We need a casing that holds the insulation round a graphite block at 230 °C. 120 a year.

Take the middle of the insulation's underside as datum. The insulation is a soft fibre tray, 294 mm in x, 336 in y and 72 high, with a 1 mm chamfer round its lower edge. The block's hot brim, 300 × 342, lies directly on top, at z 72.

The casing stands on four Ø12 legs at (±84, ±63). An M6 tie rod runs up through each leg into the block, with a Ø12 ceramic spacer above the casing's floor. About 8 kg goes down through these four points.

Leads and sensors leave downwards: Ø12 at (0, 21) and (−42, −21), Ø20 at (−84, −21), Ø28 at (0, −52). A shaking frame passes underneath, so keep within 8 mm below the datum.

The casing carries almost nothing itself: the weight passes from spacer to leg straight through the floor. It only has to keep soft fibre in shape, and to lead little heat away.

That allows 0.6 mm sheet. I choose 304 stainless because it stands the heat and conducts far less than aluminium. One blank is laser-cut with all its holes, then folded up on four sides. The corners stay open, since the fibre tray is itself closed there.

Inside it measures 294.8 × 336.8 mm, so the tray slides in with 0.4 mm on each side, and its chamfer clears the folds. The walls end 0.6 mm below the brim, so that the hot graphite doesn't touch the metal.

The tie rods pass through 6.6 mm holes, smaller than the legs and spacers, which therefore clamp the floor between them. The four openings for leads and sensors have the sizes asked for.

The model, in build123d:

```python
"""Heater box. The brief's datum, the insulation's underside, lies here at z = BOX_FLOOR = 165, on top of the casing's floor."""

import math
from build123d import *

UP = (0, 0, 1)
CUT = Mode.SUBTRACT


def four(x, y, about=(0, 0)):
    return [(about[0] + i * x, about[1] + j * y) for i, j in ((1, -1), (1, 1), (-1, 1), (-1, -1))]


def polar(r, *angles, about=(0, 0)):
    return [(about[0] + r * math.cos(math.radians(a)), about[1] + r * math.sin(math.radians(a))) for a in angles]


CLEAR = {2.5: 2.9, 3: 3.4, 4: 4.5, 5: 5.5, 6: 6.6}
FLARE_RISE = 15
FLARE_ANGLE = 25
WELL_PITCH = 42
BLOCK = (254, 296)
BRIM_Z = 237
HEATER_Z, LAGGING, BOX_T = 185, 10, 0.6
BOX_FLOOR = HEATER_Z - 2 * LAGGING
TIE_RODS = four(2 * WELL_PITCH, 1.5 * WELL_PITCH)
BLOCK_PROBE, HEATER_PROBE, CUT_OUT, HEATER_POSTS = (0, 21), (-42, -21), (-84, -21), (0, -52)
HEATER_WAYS = [(BLOCK_PROBE, 12), (HEATER_PROBE, 12), (CUT_OUT, 20), (HEATER_POSTS, 28)]


def on(spots, z, way=UP):
    return [Pos(x, y, z) * (Rot() if way == UP else Rot(180, 0, 0)) for x, y in spots]


def turned(*points, mode=Mode.ADD):
    """Revolves the outline (diameter, z) about Z; a third number rounds that corner."""
    with BuildSketch(Plane.XZ) as section:
        Polygon(*[(p[0] / 2, p[1]) for p in points], align=None)
        for d, z, r in (p for p in points if len(p) == 3):
            fillet(section.vertices().sort_by_distance((d / 2, z))[0], r)
    revolve(section.sketch, Axis.Z, mode=mode)


def hole(places, *steps):
    """Cuts a hole of (diameter, depth) steps into the face at each place."""
    with BuildPart() as cutter:
        turned((0, 0), *[(d, -depth) for d, depth in steps], *([(0, -steps[-1][1])] if steps[-1][0] else []))
    with Locations(*places):
        add(cutter.part, mode=CUT)


def drill(places, d, depth):
    hole(places, (d, 0), (d, depth))


def pan(corners, up, t, walls, flared=()):
    """A sheet of thickness t inside the outline corners. Side i is folded toward up by walls[i] (0: a cut edge), at an inner radius of t; flared sides lean out again at the top."""
    corners, up, relief, gap = [Vector(c) for c in corners], Vector(up), max(t / 2, 0.5) if len(corners) == 4 else 1.5 * t, 0.15
    count, centre = len(corners), sum(corners, Vector()) / len(corners)
    along = [(corners[(i + 1) % count] - c).normalized() for i, c in enumerate(corners)]
    out = [u.cross(up) * math.copysign(1, u.cross(up).dot(c - centre)) for u, c in zip(along, corners)]
    lean = math.radians(FLARE_ANGLE)

    def corner(i, shift):
        i, j = i % count, (i - 1) % count
        return corners[i] + along[j] * (shift(i) / along[j].dot(out[i])) + along[i] * (shift(j) / along[i].dot(out[j]))

    def ends(i, shift, spare):
        return [(corner(i + k, shift) - corners[i]).dot(along[i]) + way * spare * bool(walls[(i - way) % count]) for k, way in ((0, 1), (1, -1))]

    def flat(points, way):
        extrude(Face(Wire.make_polygon(points)), t, dir=way)

    def bend(spot, span, centre, first, turn):
        arcs = [[spot(span[0], *p) for p in polar(r, first, first + turn / 2, first + turn, about=centre)] for r in (t, 2 * t)]
        edges = [*[Edge.make_three_point_arc(*a) for a in arcs], *[Edge.make_line(arcs[0][k], arcs[1][k]) for k in (0, 2)]]
        extrude(Face(Wire(edges)), span[1] - span[0], dir=spot(1, 0, 0) - spot(0, 0, 0))

    floor = lambda k: -2 * t * bool(walls[k])
    flat([corner(i, floor) for i in range(count)], up)
    for i in (i for i in range(count) if walls[i]):
        spot = lambda s, n, h: corners[i] + along[i] * s + out[i] * n + up * h
        bend(spot, ends(i, floor, relief), (-2 * t, 2 * t), -90, 90)
        span, top = ends(i, lambda k: -t * bool(walls[k]), gap), walls[i] - (FLARE_RISE + t * math.tan(lean / 2)) * (i in flared)
        flat([spot(span[0], 0, 2 * t), spot(span[1], 0, 2 * t), spot(span[1], 0, top), spot(span[0], 0, top)], -out[i])
        if i in flared:
            bend(spot, span, (t, top), 180, -FLARE_ANGLE)
            root, tip = polar(t, 180 - FLARE_ANGLE, about=(t, top))[0], (FLARE_RISE * math.tan(lean), walls[i])
            wide = ends(i, lambda k: (tip[0] * (k in flared) - t) * bool(walls[k]), gap)
            flat([spot(span[0], *root), spot(span[1], *root), spot(wide[1], *tip), spot(wide[0], *tip)], up * math.sin(lean) - out[i] * math.cos(lean))


def level(xs, ys, z):
    """Corners of a level sheet: its sides run front, right, rear, left."""
    return [(xs[0], ys[0], z), (xs[1], ys[0], z), (xs[1], ys[1], z), (xs[0], ys[1], z)]


def both(size, about=0):
    return (about - size / 2, about + size / 2)


xs, ys = (both(size + 4 * LAGGING + 2) for size in BLOCK)
with BuildPart() as part:
    pan(level(xs, ys, BOX_FLOOR - BOX_T), UP, BOX_T, [BRIM_Z - BOX_FLOOR] * 4)
    drill(on(TIE_RODS, BOX_FLOOR), CLEAR[6], BOX_T)
    for spot, d in HEATER_WAYS:
        drill(on([spot], BOX_FLOOR), d, BOX_T)

result = part.part
```
